Twenty collection tubes, 15 x 85 mm, must stand exactly under twenty cartridges and come out together by hand. Datum: middle of the rack's front edge, on its floor; y back, z up.

- Tube places: x ±9.5 and ±28.5; five rows 24.5 apart, centred on y 77.
- Cartridge tips stand at z 105.
- Front window 76 wide and 118 high; a trough begins at y 143.
- Three headed pins of magnetic steel stand in the floor, which is painted aluminium sheet, at y 20, 70 and 120: neck 6 mm and 2.6 high, head 9 mm, total height 4.4. They are there to guide, hold down and stop the drawer.
- A countersunk ring magnet, 10 x 3 mm with an M3 screw, keeps it shut.
- A knob with an M5 stud, 12 long, goes on the front.
- Solvent drips; 200 a year.

Acetal slides on the painted floor and the steel pins without grease and machines cleanly, so the drawer is milled from plate; 200 a year wouldn't carry a mould for so thick a block. It is 130 mm long, 47 high and 75 wide, narrowing to 69 at the front, and passes the window with 0.5 mm a side.

Twenty 15.5 mm holes, 37.5 deep, hold the tubes upright with 3.5 mm between columns. Their floor at z 9.5 puts the tube rims at 94.5, about 11 mm under the cartridge tips.

A T-slot below runs over the pins with 0.2 mm of play a side. It keeps the tail down when the drawer hangs out, and its closed end meets the front pin as the stop. The slot's mouth flares to 20 mm, so it finds the first pin by feel.

The magnet sits 2.5 mm in front of the middle pin, and so pulls the drawer on against its stop. Its screw goes into solid material between tube rows.

The model, in CadQuery:

```python
"""Drawer 3 mL."""

import cadquery as cq

RACK_T = 3.04
PITCH = {3: 0.5, 5: 0.8}
GUIDE_PINS = (20, 70, 120)
PIN_D = 6
GUIDE_NECK = 2.6
GUIDE_HEAD = 9
NEEDLE_PITCH = 19
CARRIER_L = 148
CARRIER_Y = RACK_T + CARRIER_L / 2
DRAWER_FRONT = 69
DRAWER_W = 75
DRAWER_H = 47
DRAWER_Y = (9, 139)
KNOB_Z = 20
KNOB_STUD = (5, 12)
PIN_GROOVE, GROOVE_MOUTH, GROOVE_PLAY = 4.6, 20, 0.2
MAGNET_Y = GUIDE_PINS[1] - 2.5  # the magnet lies short of the middle pin, and draws the drawer onto the front one
ROWS, ROW_PITCH, HOLE, FLOOR = 5, 24.5, 15.5, 9.5


def tap(face, m, depth):
    """Blind threads; the core hole runs two pitches further."""
    thread = face.circle(m / 2).extrude(-depth)
    core = face.circle((m - PITCH[m]) / 2).extrude(-(depth + 2 * PITCH[m]))
    return thread.union(core)


def groove(width, end, floor):
    r = width / 2 + GROOVE_PLAY
    return (
        cq.Workplane("XY", origin=(0, 0, floor))
        .moveTo(-r, DRAWER_Y[1])
        .lineTo(-r, end)
        .threePointArc((0, end - r), (r, end))
        .lineTo(r, DRAWER_Y[1])
        .close()
        .extrude(PIN_GROOVE - floor)
    )


half = [(DRAWER_FRONT / 2, DRAWER_Y[0]), (DRAWER_W / 2, DRAWER_Y[0] + 12), (DRAWER_W / 2, DRAWER_Y[1])]  # wider behind its front
box = (
    cq.Workplane("XY")
    .polyline(half + [(-x, y) for x, y in half[::-1]])
    .close()
    .extrude(DRAWER_H)
)
box = box.edges("|Z").filter(lambda e: abs(e.Center().y - half[1][1]) < 0.1).fillet(5)
box = box.edges("|Z and (<Y or >Y)").fillet(1.5)

holes = (
    cq.Workplane("XY", origin=(0, CARRIER_Y, FLOOR))
    .rarray(NEEDLE_PITCH, ROW_PITCH, 4, ROWS)
    .circle(HOLE / 2)
    .extrude(DRAWER_H - FLOOR)
)
box = box.cut(holes)

# a T-slot for the rack's guide pins
box = box.cut(groove(PIN_D, GUIDE_PINS[0] + GROOVE_PLAY, 0))  # the front pin's neck is the stop
box = box.cut(groove(GUIDE_HEAD, GUIDE_PINS[0], GUIDE_NECK - GROOVE_PLAY))

neck, flare = PIN_D / 2 + GROOVE_PLAY, DRAWER_Y[1] - 15
mouth = (
    cq.Workplane("XY")
    .polyline([(-neck, flare), (neck, flare), (GROOVE_MOUTH / 2, DRAWER_Y[1]), (-GROOVE_MOUTH / 2, DRAWER_Y[1])])
    .close()
    .extrude(PIN_GROOVE)
)
box = box.cut(mouth)

magnet = cq.Workplane("XY", origin=(0, MAGNET_Y, 0)).circle(10.2 / 2).extrude(PIN_GROOVE + 3)
box = box.cut(magnet)
box = box.cut(tap(cq.Workplane("YX", origin=(0, MAGNET_Y, PIN_GROOVE + 3)), 3, 8))
box = box.cut(tap(cq.Workplane("XZ", origin=(0, DRAWER_Y[0], KNOB_Z)), KNOB_STUD[0], KNOB_STUD[1] + 1.5))

result = box
```
